- Upright wall in an indoor motor control cabinet; parts the bay of slide-out starters from the cable wireway on its right. 400 a year.
- Datum: cabinet's middle (x), doors' face (y), floor (z). Bay face: x 168, z 345 to 2185; starters slide past within 10 mm.
- Held by a post (rear face y 75) and a plate (front face y 300), each with M5 threads at x 183, z 400 to 2080, pitch 420.
- Shelf screws, M5: y 95 and 275, z 367, 767, 1067, 1372; y 95 and 160, z 2172.
- Wireway brackets, M5 pairs 24 apart: y 148, z 425, 600, 725, 900, 1025, 1200; y 218, z 425, 725, 1025. Cap: y 205 and 270, z 2165.
- Insulators, M8: y 260, z 1490, 1550, 1610; up to 0.2 x 52.5² x 175 / 60 = 1.6 kN each, up or down, in a short circuit.
- Earth blades 30 x 5 pass at y 290 to 295, z 680, 980, 1280.
- Cables pass at y 284, and are tied at y 195: 193, 215, 237 and 275 below z 1370, 1070 and 770.

The wall has to leave the starters their way, and needs some thirty threads for screws from both sides. I make it from 2 mm galvanised sheet, punched on the turret and folded twice.

- Both flanges, 26 mm deep, point into the wireway, so neither stands in the starters' way.
- Drawn collars add 1.5 mm to the sheet. That gives 3.5 mm of M5 thread, about four turns, with no loose nuts.
- The middle screws, at z 1240, pass round holes and set the height. The other holes are 5.5 x 7.5 upright slots, since post and plate can differ over 840 mm each way.
- Notches 31 mm high let the earth blades through with 0.5 mm above and below, which keeps each blade level on its single bolt.
- Cable holes are 16 mm, for snap bushings, with 6.5 mm holes for tie mounts beside them.

The insulators bring up to 1.6 kN x 45 mm = 72 N m each into the 2 mm web. That is still to be tested.

The part in CadQuery (millimetres):

```python
"""Partition."""

import cadquery as cq

BODY_H = 2350
PLINTH_H = 130
TOP = PLINTH_H + BODY_H
PLATE_T = 2  # doors, walls, shelves and mounting plates
CLEAR = {3: 3.4, 4: 4.5, 5: 5.5, 6: 6.6, 8: 9, 10: 11, 12: 13.5}  # clearance holes, ISO 273
COLLAR_H = {4: 1.5, 5: 1.5, 6: 2}  # drawn collars give sheet four threads and more
FRAME_FRONT = 25
POST_W, POST_D = 30, 50
INNER_FRONT = FRAME_FRONT + POST_D
MULLION_X = 200  # its web
SILL_TOP = PLINTH_H + 40
BAYS = {"top": (2180, TOP), "metering": (1380, 2180), "unit 1": (1070, 1370), "unit 2": (770, 1070), "unit 3": (370, 770),
        "bottom": (SILL_TOP, 370), "wireway": (SILL_TOP, TOP)}  # from seam to seam
UNITS = ("unit 1", "unit 2", "unit 3")
UNIT_TOPS = [BAYS[name][1] for name in UNITS]
FILLER_Z = 1375
STAY_PAD_T = 5
BUS_PLATE_Y = 300
WALL_Z = (345, 2185)
BAY_RIGHT = MULLION_X - POST_W - PLATE_T
WIREWAY_LEFT = BAY_RIGHT + PLATE_T
PARTITION_SCREWS = [(183, z) for z in (400, 820, 1240, 1660, 2080)]
PARTITION_SLOT = 7.5  # the middle screw sets its height, the others stand in slots
SHELF_UP = 10
SHELF_ZS = [BAYS[name][0] + SHELF_UP for name in UNITS] + [FILLER_Z + SHELF_UP]
TOP_SHELF_Z = BAYS["top"][0] + STAY_PAD_T
SHELF_SCREW_DROP, SHELF_SCREW_YS, TOP_SHELF_SCREW_YS = 13, (95, 275), (95, 160)
TERMINAL_Y = 130
TERMINAL_DROPS = (170, 345)
SUPPORT_Y, SUPPORT_ZS = 200, (425, 725, 1025)  # for the motor and control cables
BRACKET_SCREWS = [(18, -12), (18, 12)]  # behind and above a bracket's middle
CAP_SCREWS = [(205, 2165), (270, 2165)]
GROMMET_D, GROMMET_Y = 16, 284
EARTH_W = 30
EARTH_T = 5
EARTH_X = 235
BLADE_DROP = 90
BLADE_BOLTS = [(EARTH_X, top - BLADE_DROP) for top in UNIT_TOPS]
BAR_W = 30
INCOMING_END = 1595
SUPPLY_PITCH = 60
SUPPLY_POST_Y = 260
SUPPLY_ZS = [INCOMING_END + BAR_W / 2 - k * SUPPLY_PITCH for k in (2, 1, 0)]
OUTLET_DROP = 215
OUTLET_BLADES = [(0, -22), (0, 0), (0, 22)]
MOUNT_HOLE = 6.5
FIELD_DROP = 275
WIREWAY_TIE_Y = 195  # on the partition
GROMMET_DROPS = [OUTLET_DROP + y for _, y in OUTLET_BLADES] + [FIELD_DROP]


def block(xs, ys, zs):
    """A box between the limits."""
    size = (xs[1] - xs[0], ys[1] - ys[0], zs[1] - zs[0])
    return cq.Workplane("XY").box(*size).translate((sum(xs) / 2, sum(ys) / 2, sum(zs) / 2))


def web_holes(d, points):
    """Cutters for holes through the web, at y and z."""
    return cq.Workplane("YZ").pushPoints(points).circle(d / 2).extrude(MULLION_X)


def shelf_screws():
    """y and z of the shelves' screws in the partition."""
    return [(y, z - SHELF_SCREW_DROP) for z in SHELF_ZS for y in SHELF_SCREW_YS] + [(y, TOP_SHELF_Z - SHELF_SCREW_DROP) for y in TOP_SHELF_SCREW_YS]


def wireway_brackets():
    """y and z of the terminal brackets, then of the cable supports."""
    return [(TERMINAL_Y, top - drop) for top in UNIT_TOPS for drop in TERMINAL_DROPS] + [(SUPPORT_Y, z) for z in SUPPORT_ZS]


x = BAY_RIGHT + PLATE_T / 2
middle = PARTITION_SCREWS[len(PARTITION_SCREWS) // 2]

# the folded channel, open to the right
outside = block((BAY_RIGHT, x + 25), (INNER_FRONT, BUS_PLATE_Y), WALL_Z).edges("|Z and <X").fillet(2 * PLATE_T)
inside = block((WIREWAY_LEFT, x + 25), (INNER_FRONT + PLATE_T, BUS_PLATE_Y - PLATE_T), WALL_Z).edges("|Z and <X").fillet(PLATE_T)
partition = outside.cut(inside)

# screw holes through both flanges
partition = partition.cut(cq.Workplane("XZ").pushPoints([middle]).circle(CLEAR[5] / 2).extrude(-BUS_PLATE_Y))
slots = (
    cq.Workplane("XZ")
    .pushPoints([at for at in PARTITION_SCREWS if at != middle])
    .slot2D(PARTITION_SLOT, CLEAR[5], 90)
    .extrude(-BUS_PLATE_Y)
)
partition = partition.cut(slots)

# drawn and tapped collars, to the left for the brackets and to the right for the shelves
brackets = CAP_SCREWS + [(y + dy, z + dz) for y, z in wireway_brackets() for dy, dz in BRACKET_SCREWS]
collar_r = (5 + PLATE_T) / 2
partition = (
    partition
    .union(cq.Workplane("YZ").workplane(offset=BAY_RIGHT).pushPoints(brackets).circle(collar_r).extrude(-COLLAR_H[5]))
    .union(cq.Workplane("YZ").workplane(offset=WIREWAY_LEFT).pushPoints(shelf_screws()).circle(collar_r).extrude(COLLAR_H[5]))
    .cut(web_holes(5, brackets + shelf_screws()))
)

partition = (
    partition
    .cut(web_holes(GROMMET_D, [(GROMMET_Y, top - drop) for top in UNIT_TOPS for drop in GROMMET_DROPS]))
    .cut(web_holes(MOUNT_HOLE, [(WIREWAY_TIE_Y, top - drop) for top in UNIT_TOPS for drop in GROMMET_DROPS]))
    .cut(web_holes(CLEAR[8], [(SUPPLY_POST_Y, z) for z in SUPPLY_ZS]))
)
for _, z in BLADE_BOLTS:  # each earth blade passes a notch, which keeps it level
    partition = partition.cut(
        block((BAY_RIGHT, x + 25), (BUS_PLATE_Y - 2 * EARTH_T - 2, BUS_PLATE_Y), (z - EARTH_W / 2 - 0.5, z + EARTH_W / 2 + 0.5))
    )

result = partition
```
